A piston rod moves this piece 7 mm up and down, and it must spread two gripper jaws as it rises and draw them together as it sinks. With the datum at the centre of its underside and the jaws open, each jaw has a T-slot 2.6 mm thick and 8.2 wide with a 3.4 mm slit, its inner face at x = ±1.7 for z = 12.7 and leaning out downward at 30° from vertical, and hooks up to 2.2 mm thick behind it; a guide floor from z = -1.8 to 3 has a window 14 mm long, below a neck 8 mm wide that ends at z = 13.7; the rod comes from below with a 5.94 mm shank and an M3 stud 5 mm long, its shoulder at z = 2.5. Loads are 161 N up, 139 N down, all on one jaw at worst, and 200 N sideways; 1,500 a year, greased.

One symmetrical piece keeps both jaws centred. Its outer slopes push them apart; a roof-shaped groove in each side leaves 2.5 mm ribs that pull on the hooks. The groove is 2.45 mm wide, enough for the hooks, and the web between the grooves is 3 mm.

At 7.6 mm wide it drops through the guide's neck at assembly. Its length of 13.96 mm leaves 0.04 mm in the window, which takes the side load, so the ends stay flat up to 8.7 mm and remain engaged over the whole stroke. With one jaw blocked, the ribs carry 139 / sin 30° = 278 N on at least 12 mm², or 23 MPa.

That sliding pressure suits case-hardened 16MnCr5, milled from square bar, ground on ends and outer slopes, and phosphated. The ribs' inner faces are left as milled. A 6 mm pilot, 2.5 mm deep, centres the rod ahead of its M3 thread.

The part in CadQuery (millimetres):

```python
"""Wedge. Origin on the underside. Its ends slide in the guide's window over the whole stroke."""

from math import cos, radians, tan
import cadquery as cq

PLAY = 0.04  # ground running fits, taken off the inner piece
LEAD_IN = 0.3
DRILL_POINT = 140
PITCH = {3: 0.5, 4: 0.7, 5: 0.8}  # ISO metric coarse threads
SINK = {3: 3.5, 4: 4.5, 5: 5.4}  # countersinks of the tapped holes
WINDOW_L = 14
WEDGE_ANGLE = 30  # from the bore's axis
WEDGE_W = 7.6
WEB_W = 3
RIB_X = 1.7
WEDGE_H, WEDGE_CORNER = 12.7, 0.4
RIB_T, RIB_PLAY, GROOVE_W = 2.6, 0.1, 2.4  # square to the slope; the air holds the play to one side, so the hooks need no grinding
RIB_TIP, RIB_TIP_ANGLE = 0.5, 60  # lead-in at the ribs' lower ends
WEDGE_PILOT, WEDGE_THREAD, WEDGE_DRILL = 2.5, 5.8, 6.6
ROD_D = 6
TOP_M = 3
SLOPE = tan(radians(WEDGE_ANGLE))
WEDGE_L = WINDOW_L - PLAY


def point_length(d):
    return d / 2 / tan(radians(DRILL_POINT / 2))


def blind_hole(d, depth, pilot_d, pilot_depth, sink_d):
    """What a blind hole takes out, from z = 0 down: countersink, finished size, pilot and drill point."""
    return (
        cq.Workplane("XZ")
        .polyline([
            (0, 0),
            (sink_d / 2, 0),
            (d / 2, -(sink_d - d) / 2),
            (d / 2, -depth),
            (pilot_d / 2, -depth),
            (pilot_d / 2, -pilot_depth),
            (0, -pilot_depth - point_length(pilot_d)),
        ])
        .close()
        .revolve(360, (0, 0, 0), (0, 1, 0))
    )


def tapped_hole(m, thread, drill):
    return blind_hole(m, thread, m - PITCH[m], drill, SINK[m])


def flank_x(offset, z):
    """In the wedge: x at height z of the slope that lies offset outside the hook's face."""
    return RIB_X + offset / cos(radians(WEDGE_ANGLE)) + (WEDGE_H - z) * SLOPE


def flank_z(offset, x):
    return (flank_x(offset, 0) - x) / SLOPE


def wedge_outline(stock=0):
    """The wedge from the side, as (x, z), anticlockwise; stock is added to its ends and slopes."""
    x, back = WEDGE_L / 2 + stock, RIB_T - RIB_PLAY / 2 + stock
    half = [(WEDGE_L / 2 - WEDGE_CORNER, 0), (x, WEDGE_CORNER + stock), (x, flank_z(back, x)), (flank_x(back, WEDGE_H), WEDGE_H)]
    return half + [(-u, v) for u, v in reversed(half)]


def rib_faces():
    """The faces that pull on the jaws' hooks, with their lead-ins, as (x, z) from left to right."""
    x, run = WEDGE_L / 2 - RIB_TIP, 2 * RIB_TIP
    z = flank_z(RIB_PLAY / 2, x)
    right = [(x, z), (x + run, z - run / tan(radians(RIB_TIP_ANGLE)))]
    return [*((-u, v) for u, v in reversed(right)), (0, flank_z(RIB_PLAY / 2, 0)), *right]


wedge = cq.Workplane("XZ").polyline(wedge_outline()).close().extrude(WEDGE_W / 2, both=True)

# A roof-shaped groove in each side leaves the ribs that pull the jaws shut; its top makes the H
groove = (
    cq.Workplane("XZ")
    .workplane(offset=WEB_W / 2)
    .polyline([
        (-WEDGE_L, 0),
        (-flank_x(-GROOVE_W, 0), 0),
        (0, flank_z(-GROOVE_W, 0)),
        (flank_x(-GROOVE_W, 0), 0),
        (WEDGE_L, 0),
        *reversed(rib_faces()),
    ])
    .close()
    .extrude((WEDGE_W - WEB_W) / 2)
)
wedge = wedge.cut(groove).cut(groove.mirror("XZ"))

# Pilot and thread for the rod
wedge = (
    wedge.faces("<Z")
    .workplane(origin=(0, 0, 0))
    .cskHole(ROD_D, ROD_D + 2 * LEAD_IN, 90, depth=WEDGE_PILOT)
)
thread = tapped_hole(TOP_M, WEDGE_THREAD, WEDGE_DRILL)
wedge = wedge.cut(thread.rotate((0, 0, 0), (1, 0, 0), 180).translate((0, 0, WEDGE_PILOT)))

result = wedge
```
